Two of these plates, 187 mm apart, hold the last leg unit of a plough to its beam. Sizes are in mm from the middle of the leg's seats: x forward, y toward the beam.

- Upright pins: 50 at (-90, 222) for the beam, 30 at (-40, 352) for a steering rod.
- The seats are 40 round bars along y at x = 0, from y = -60 to 60. The plate's edge backs them.
- The leg unit fills y = -88 to 88 behind x = 8, and swings upward there.
- A wheel's tail is held by two upright 12 plates, at y = 225 to 237 and 317 to 329, from x = -320 to -205.
- A disc coulter's foot bolts on with two M16 at (-146, 145) and (-34, 145).
- Welded between the plates are two upright 15 webs, at y = -47 to -32 and 32 to 47 and out to x = 70, and an upright 76 tube at (-238, 140), which keeps the plates from turning against each other.
- Loads: 10 kN rearward, 875 below the middle; 7 kN upward on the wheel, up to 1,160 behind.
- Yearly: 1,000. Outdoors, in soil.

Everything joins in one plane, so a single 20 mm S355 plate carries it all. It is laser-cut; only the two M16 holes are drilled and tapped in a jig. The same plate serves above and below.

The front is a tongue, from y = -60 upward, whose edge at x = 20 lies against the seats. Behind it the outline steps back to y = 90 and more, which leaves the leg unit free to swing. A lobe reaches y = 395 round the steering rod's pin. The rear runs on to x = -320 under the whole length of the tail's plates, and 5.5 mm past the outer one to leave room for its weld.

Both loads tip the bracket the same way: 8.75 kNm from the leg and 7.5 from the wheel. The plates' middles are 207 mm apart, so this puts about 79 kN on each at the beam's pin. The rearward pull, and the steering rod that keeps it from turning the bracket, add about 12 kN on the lower plate: some 90 kN, or 90 MPa on the hole, well under the steel's yield of 345.

The model, in FreeCAD:

```python
"""Rear bracket plate. Also carries a disc coulter, and the wheel's tail."""

import math

import FreeCAD as App
import Part
from FreeCAD import Vector

THICK = 20
PIVOT = Vector(-90, 222, 0)
ROD_ARM = Vector(50, 130, 0)
PIVOT_BUSH = (80, 50)
LINK_BUSH = (50, 30)
SEAT = 40
TONGUE = 120
HOLDER_BOLT = 56
DISC_AT = (-90, 145)
TAIL_ENDS = (-780, -205)
TAIL_Y = 317
TAIL_GRIP = 115
TAIL_GAP = 19.5


def outline(corners, holes=()):
    """A face through (x, y) corners, where a third number rounds the corner, less (x, y, d) holes."""
    points = [Vector(corner[0], corner[1], 0) for corner in corners]
    bends = []
    for i, (x, y, *radius) in enumerate(corners):
        point = points[i]
        if not radius:
            bends.append((point, None, point))
            continue
        r = radius[0]
        back = (points[i - 1] - point).normalize()
        ahead = (points[(i + 1) % len(points)] - point).normalize()
        half = back.getAngle(ahead) / 2
        reach = r / math.tan(half)
        middle = point + (back + ahead).normalize() * (r / math.sin(half) - r)
        bends.append((point + back * reach, middle, point + ahead * reach))

    edges = []
    for (start, middle, end), following in zip(bends, bends[1:] + bends[:1]):
        if middle is not None:
            edges.append(Part.Arc(start, middle, end).toShape())
        edges.append(Part.LineSegment(end, following[0]).toShape())

    face = Part.Face(Part.Wire(edges))
    for x, y, d in holes:
        circle = Part.makeCircle(d / 2, Vector(x, y, 0))
        face = face.cut(Part.Face(Part.Wire([circle])))
    return face.Faces[0]


def plate(thickness, corners, holes=()):
    face = outline(corners, holes)
    face.translate(Vector(0, 0, -thickness / 2))
    return face.extrude(Vector(0, 0, thickness))


LINK_AT = PIVOT + ROD_ARM
LINK_HOLE = (LINK_AT.x, LINK_AT.y, LINK_BUSH[1])
BRACKET_HOLES = [(PIVOT.x, PIVOT.y, PIVOT_BUSH[1]), LINK_HOLE]
BRACKET_FRONT = [(SEAT / 2, 100, 14), (SEAT / 2, -TONGUE / 2), (75, -TONGUE / 2, 15), (110, 90, 100), (5, 395, 40)]

rear, side = TAIL_ENDS[1] - TAIL_GRIP, TAIL_Y + TAIL_GAP - 2
corners = [*BRACKET_FRONT, (-70, 395, 40), (-140, side, 60), (rear, side), (rear, 210, 60), (-283, 90, 48)]

result = plate(THICK, corners, [*BRACKET_HOLES, *[(DISC_AT[0] + x, DISC_AT[1], 16) for x in (-HOLDER_BOLT, HOLDER_BOLT)]])
Part.show(result)
```
